A 50 W servo motor (IP54) needs a body that holds its stator and front bearing; 50,000 a year. From the flange face rearward: a 40 mm flange with a 30 h7 pilot 2.5 high and two M4 socket screws at 45° and 225° on a 46 circle, driven from behind; three M2 seal-carrier screws on a 26 circle, from 90°; a 19 × 6 bearing at 2, held by an M22 × 0.5 ring; a 35.08 stator at 12 to 32, its 33.2 winding heads 3.9 longer (2.7 at their 20.6 bore), clocked by a 1 mm pin at (-17, -2.3, 30.5); a 35.38 shield spigot at 38.2 to 41.5, two M2 screws at (∓11.5, ±16.3); and a cover reaching 26.2 above the axis, on two M2.5 screws and 4 mm spigots at 135° and 315°, 46 circle. The bearing brings 111 N across and 83 N along, the winding 23 W.

The screw heads decide the section. An M4 head on the 46 mm circle reaches in to 19.5 mm from the axis, so two channels with floors at 19.2 mm run the whole length for the driver. That leaves 1.7 mm of wall round a 35 mm bore. The ears under the heads are 5 mm thick.

The other two channels end in ramps between 22.4 and 31.4 mm. Their draft cuts deeper toward the flange and leaves the thinnest wall round the stator, 1.46 mm at the front end of its bore. Behind them the corners are full and take the cover's screws and spigots.

Die-cast aluminium A380 suits 50,000 such bodies a year and leads the winding's heat to the flange. Flange face, pilot, bearing seat, thread, stator bore and spigot bore are turned. The stator is 0.08 mm over the nominal bore, so the housing is shrunk on, against a ledge at 12 mm. In front of that ledge the winding room stays as cast, 33.8 mm wide with 1.2° of draft, and clears the winding heads. At the rear a shoulder rises to 26.2 mm to meet the cover.

The part in build123d (millimetres):

```python
"""Housing."""

import math
from build123d import *

FRAME = 40
HALF = FRAME / 2
EAR_T, EAR_R, EAR_STOCK = 5, 2.5, 0.15
MOUNT_PCD, MOUNT_HOLE, MOUNT_SPOT = 46, 4.5, 7.2  # for two M4 screws, ISO 4762
MOUNT_ANGLES, CORNER_ANGLES = (45, 225), (135, 315)
PILOT_D, PILOT_H, PILOT_EDGE = 30, 2.5, 0.3  # 30 h7
CARRIER_PCD, CARRIER_ANGLES, CARRIER_DEEP, CARRIER_SINK = 26, (90, 210, 330), 4.8, 2.3  # M2 holes for the optional seal carrier
POCKET_IN, POCKET_OUT, POCKET_SPAN, POCKET_DEEP = 12.1, 14, 90, 0.8
HOUSING_L = 41.5
BAND_R, CORNER_R, CORNER_BLEND = 21.8, 26.2, 2
CHANNEL_WALL, CHANNEL_FLOOR = 12.6, 19.2
CHANNEL_OPENS = 0.45  # draft of the closed channels, from the ramp to the flange
RAMP_START, RAMP_END, RAMP_BLEND = 22.4, 31.4, 0.8
SHOULDER_Z, SHOULDER_BLEND, BLOCK_TOP = 38, 0.5, 26.2
STATOR_D, WINDING_ROOM_D, WINDING_FLOOR, ROOM_DRAFT = 35, 33.8, 4.5, 1.2  # the room stays as cast, and clears the winding heads when its core lies off the stator's bore
SPIGOT_D, SPIGOT_Z = 35.4, 38.2
FRONT_BOSS_D, FRONT_BOSS_Z, FRONT_BOSS_BEVEL, FRONT_LIP_D = 22.4, 9, (1.5, 2), 16.6  # the bevel keeps it 1.5 from the copper, which lies behind a plastic cheek in the winding heads
NUT_D = 22
NUT_RELIEF = (22.2, 1.8, 2.8)
DOWEL_L = 3
DOWEL_HOLE = 0.95
DOWEL_SIDE = 2.3
DOWEL_Z = 30.5
FRONT_BEARING, FRONT_Z = (8, 19, 6, 11.5), 2
STACK_Z = 12
POTTING_END = SPIGOT_Z - 0.3
SHIELD_SCREWS = ((-11.5, 16.3), (11.5, -16.3))
SHIELD_SCREW_DEEP = 5.2
COVER_SCREW_DEEP = 6.8
STOP_D = 4
STOP_IN = 1.2
STOP_PLAY = 0.1


def polar(radius, angle):
    return radius * math.cos(math.radians(angle)), radius * math.sin(math.radians(angle))


def tan(angle):
    return math.tan(math.radians(angle))


def outline(points, z=0, plane=Plane.XY):
    """A polygon through (x, y) or (x, y, corner radius), z above the plane."""
    with BuildSketch(plane.offset(z)) as shape:
        corners = [p[:2] for p in points]
        turn = sum(a[0] * b[1] - a[1] * b[0] for a, b in zip(corners, corners[1:] + corners[:1]))
        Polygon(*(corners if turn > 0 else corners[::-1]), align=None)
        for x, y, radius in (p for p in points if len(p) > 2):
            fillet(shape.vertices().sort_by_distance((x, y, 0))[0], radius)
    return shape.sketch


def half_section(points):
    """The half section (radius, z) of a round piece."""
    return outline(points, plane=Plane.XZ)


def disc(d, z, at=(0, 0)):
    with BuildSketch(Plane.XY.offset(z)) as shape:
        with Locations(at):
            Circle(d / 2)
    return shape.sketch


def kidney(inner, outer, middle, span, z, inset=0, radius=0.6):
    """A curved pocket between two radii, about the angle middle."""
    half = span / 2 - math.degrees(inset / inner)
    with BuildSketch(Plane.XY.offset(z)) as shape:
        with BuildLine():
            a, b = (CenterArc((0, 0), r, middle - half, 2 * half) for r in (inner + inset, outer - inset))
            Line(a @ 0, b @ 0)
            Line(a @ 1, b @ 1)
        make_face()
        fillet(shape.vertices(), radius - inset)
    return shape.sketch


def tapped(d, pitch, depth):
    """Half section of a blind tapped hole that goes toward -z, with its drill point."""
    core = (d - pitch) / 2
    return half_section([(0, 0), (d / 2, 0), (d / 2, 1.5 * pitch - depth), (core, 1.5 * pitch - depth), (core, -depth), (0, -depth - core * tan(20))])


def tapped_hole(d, pitch, depth):
    with BuildPart() as hole:
        revolve(tapped(d, pitch, depth), Axis.Z)
    return hole.part


def channel(angle, z, opens=0):
    """Section of the corner channel on the diagonal at angle."""
    wall, far = CHANNEL_WALL - opens, FRAME
    foot = (CHANNEL_FLOOR - opens) * math.sqrt(2) - wall
    return outline([(wall, far), (wall, foot, 0.8), (foot, wall, 0.8), (far, wall), (far, far)], z, Plane.XY.rotated((0, 0, angle - 45)))


def body_corners(inset, top):
    """The square section with the screwdriver's two channels."""
    side, wall, edge = HALF - inset, CHANNEL_WALL - inset, 1.5
    foot = (CHANNEL_FLOOR - inset) * math.sqrt(2) - wall
    return [(-side, top), (-side, -wall, edge), (-foot, -wall, 0.8), (-wall, -foot, 0.8), (-wall, -side, edge), (side, -side),
            (side, wall, edge), (foot, wall, 0.8), (wall, foot, 0.8), (wall, top, edge)]


def housing_skin(front=0, rear=HOUSING_L):
    """The housing's outer form, from z = front to z = rear."""
    slope = (RAMP_END - RAMP_START) / (CORNER_R - CHANNEL_FLOOR)
    with BuildPart() as skin:
        # the cross-shaped front, with its four channels
        revolve(half_section([(0, front), (BAND_R, front), (BAND_R + (RAMP_END - front) * tan(1), RAMP_END), (0, RAMP_END)]), Axis.Z)
        for angle in CORNER_ANGLES:
            loft([channel(angle, front, CHANNEL_OPENS), channel(angle, RAMP_END, -0.1)], ruled=True, mode=Mode.SUBTRACT)
        for angle in MOUNT_ANGLES:
            extrude(channel(angle, front), amount=rear - front, mode=Mode.SUBTRACT)
        fillet([e for e in skin.edges() if e.length > RAMP_END - 1 and math.hypot(e.center().X, e.center().Y) > BAND_R], 1)
        # the ramps up to the full corners
        revolve(half_section([(0, RAMP_START - slope), (CHANNEL_FLOOR - 1, RAMP_START - slope), (CORNER_R - 0.3, RAMP_END), (CORNER_R - 0.1, rear), (0, rear)]), Axis.Z)
        extrude(outline(body_corners(0, HALF), front), amount=rear - front, mode=Mode.INTERSECT)
        bands = [e for e in skin.edges().filter_by_position(Axis.Z, RAMP_END + 1, rear - 1) if math.hypot(e.center().X, e.center().Y) > CORNER_R - 0.5]
        fillet(ShapeList(bands).sort_by(Axis.X)[1:], CORNER_BLEND)  # the edge at -x runs on up the shoulder
        for angle in CORNER_ANGLES:
            ramp = skin.faces().filter_by(GeomType.CONE).sort_by_distance((*polar(BAND_R + 1, angle), (RAMP_START + RAMP_END) / 2))[0]
            fillet(ramp.edges(), RAMP_BLEND)
        # the shoulder that meets the cover
        side = [(CHANNEL_WALL, SHOULDER_Z - 0.4), (BLOCK_TOP, SHOULDER_Z + 0.2, 0.6), (BLOCK_TOP, rear), (CHANNEL_WALL, rear)]
        extrude(outline(side, -HALF, Plane.YZ), amount=HALF + CHANNEL_WALL)
        fillet(skin.faces().sort_by_distance((0, (HALF + BLOCK_TOP) / 2, SHOULDER_Z))[0].edges(), SHOULDER_BLEND)
        # the mounting ears, with draft on their backs
        for angle in MOUNT_ANGLES:
            plane = Plane.XY.rotated((0, 0, angle - 45))
            ear = extrude(outline([(0, 0), (HALF, 0), (HALF, HALF, EAR_R), (0, HALF)], front, plane), amount=2 * EAR_T, mode=Mode.PRIVATE)
            back = Plane((*polar(MOUNT_PCD / 2 + MOUNT_SPOT / 2, angle), EAR_T + EAR_STOCK), z_dir=(*polar(tan(2), angle), 1))
            add(ear.split(back, Keep.BOTTOM))
    return skin.part


def pilot_pockets(front=-PILOT_H):
    """The three cast pockets in the pilot's face."""
    floor = POCKET_DEEP - PILOT_H
    with BuildPart() as pockets:
        for angle in CARRIER_ANGLES:
            loft([kidney(POCKET_IN, POCKET_OUT, angle + 60, POCKET_SPAN, z, (z + PILOT_H) * tan(10)) for z in (front, floor)], ruled=True)
    return pockets.part


def winding_room(rear):
    """Half section of the cast room round the front bearing's boss."""
    boss, room, (wide, long) = FRONT_BOSS_D / 2, WINDING_ROOM_D / 2, FRONT_BOSS_BEVEL
    return [(0, FRONT_BOSS_Z), (boss - wide, FRONT_BOSS_Z), (boss, FRONT_BOSS_Z - long, 0.5), (boss + 0.3, WINDING_FLOOR, 1), (room - (STACK_Z - WINDING_FLOOR) * tan(ROOM_DRAFT), WINDING_FLOOR, 1), (room, STACK_Z), *rear]


HOUSING_FRONT_BORE = [(NUT_D / 2 + 0.2, -PILOT_H), (NUT_D / 2, 0.2 - PILOT_H), (NUT_D / 2, NUT_RELIEF[1]), (NUT_RELIEF[0] / 2, NUT_RELIEF[1]), (NUT_RELIEF[0] / 2, NUT_RELIEF[2]),
                      (FRONT_BEARING[1] / 2 + 0.3, NUT_RELIEF[2]), (FRONT_BEARING[1] / 2, NUT_RELIEF[2] + 0.3), (FRONT_BEARING[1] / 2, FRONT_Z + FRONT_BEARING[2]),
                      (FRONT_LIP_D / 2, FRONT_Z + FRONT_BEARING[2]), (FRONT_LIP_D / 2, FRONT_BOSS_Z)]
HOUSING_REAR_BORE = [(STATOR_D / 2, STACK_Z), (STATOR_D / 2, POTTING_END - 0.6), (SPIGOT_D / 2, POTTING_END), (SPIGOT_D / 2, HOUSING_L - 0.6), (SPIGOT_D / 2 + 0.3, HOUSING_L)]
COVER_SCREWS = [polar(MOUNT_PCD / 2, angle) for angle in CORNER_ANGLES]
DOWEL = Plane((-HALF, -DOWEL_SIDE, DOWEL_Z), z_dir=(1, 0, 0))

with BuildPart() as housing:
    add(housing_skin())
    pilot = PILOT_D / 2
    revolve(half_section([(0, -PILOT_H), (pilot - PILOT_EDGE, -PILOT_H), (pilot, PILOT_EDGE - PILOT_H), (pilot, 0), (0, 0)]), Axis.Z)
    add(pilot_pockets(), mode=Mode.SUBTRACT)
    revolve(half_section([(0, -PILOT_H), *HOUSING_FRONT_BORE, (0, FRONT_BOSS_Z)]), Axis.Z, mode=Mode.SUBTRACT)
    revolve(half_section(winding_room([*HOUSING_REAR_BORE, (0, HOUSING_L)])), Axis.Z, mode=Mode.SUBTRACT)
    for angle in MOUNT_ANGLES:
        at = polar(MOUNT_PCD / 2, angle)
        extrude(disc(MOUNT_HOLE, 0, at), amount=EAR_T, mode=Mode.SUBTRACT)
        extrude(disc(MOUNT_SPOT, EAR_T, at), amount=1, mode=Mode.SUBTRACT)  # spot face
    with Locations([Location((*polar(CARRIER_PCD / 2, angle), -PILOT_H), (180, 0, 0)) for angle in CARRIER_ANGLES]):
        add(tapped_hole(2, 0.4, CARRIER_DEEP), mode=Mode.SUBTRACT)
        Cone(0, CARRIER_SINK / 2, CARRIER_SINK / 2, align=(Align.CENTER, Align.CENTER, Align.MAX), mode=Mode.SUBTRACT)
    with Locations([(*at, HOUSING_L) for at in COVER_SCREWS]):
        add(tapped_hole(2.5, 0.45, COVER_SCREW_DEEP), mode=Mode.SUBTRACT)
        Hole((STOP_D + STOP_PLAY) / 2, STOP_IN)  # takes the cover's spigot
    extrude(DOWEL * disc(DOWEL_HOLE, 0), amount=DOWEL_L, mode=Mode.SUBTRACT)
    with Locations([(*at, HOUSING_L) for at in SHIELD_SCREWS]):
        add(tapped_hole(2, 0.4, SHIELD_SCREW_DEEP), mode=Mode.SUBTRACT)

result = housing.part
```
